- The cargo of an unmanned aircraft hangs from this piece.
- It fixes to the undersides of two square tubes, 25 mm, that run fore and aft with their centres 430 mm apart.
- Load carriers screw on from below with M6 screws on a 100 mm grid: four across and five along, centred between the tubes.
- Load: 60 kg at 2 g, or 1.18 kN downward, spread over the grid.
- Cargo takes the space below.
- Every gram flies, so the piece should be light.
- Twenty a year.

M6 threads have to sit anywhere on a grid, so the piece is a flat plate, thick enough to be tapped directly. At 6 mm, 6061-T6 gives six turns of thread with no inserts.

The plate is 453 × 480 mm, so it covers 24 mm of each tube for bonding. Twelve 68 mm holes sit midway between the taps and save 0.7 kg. The weakest line runs through four of them, leaving 208 mm of metal. With the load spread over the 405 mm between tubes, the bending moment is 1,180 × 405 / 8 = 59,700 N mm. That gives 48 MPa.

The outline and large holes are laser cut, then the 20 taps are drilled in a jig. The bond hangs in tension at only 0.05 MPa on average, but peel at its inner edges must be proved by a load test.

The model, in CadQuery:

```python
"""Payload plate."""

import cadquery as cq

LONGERON = 25
LONGERON_X = 215
DECK_X = LONGERON_X + LONGERON / 2
PAYLOAD_LENGTH = 480
PAYLOAD_T = 6
PAYLOAD_GRID = 100

plate = (
    cq.Workplane("XY")
    .box(2 * DECK_X - 2, PAYLOAD_LENGTH, PAYLOAD_T)
    .edges("|Z")
    .fillet(6)
    .faces(">Z")
    .workplane(origin=(0, 0, 0))
    .rarray(PAYLOAD_GRID, PAYLOAD_GRID, 3, 4)
    .hole(2 * 34)
    .faces(">Z")
    .workplane(origin=(0, 0, 0))
    .rarray(PAYLOAD_GRID, PAYLOAD_GRID, 4, 5)
    .hole(6)
)

result = plate
```
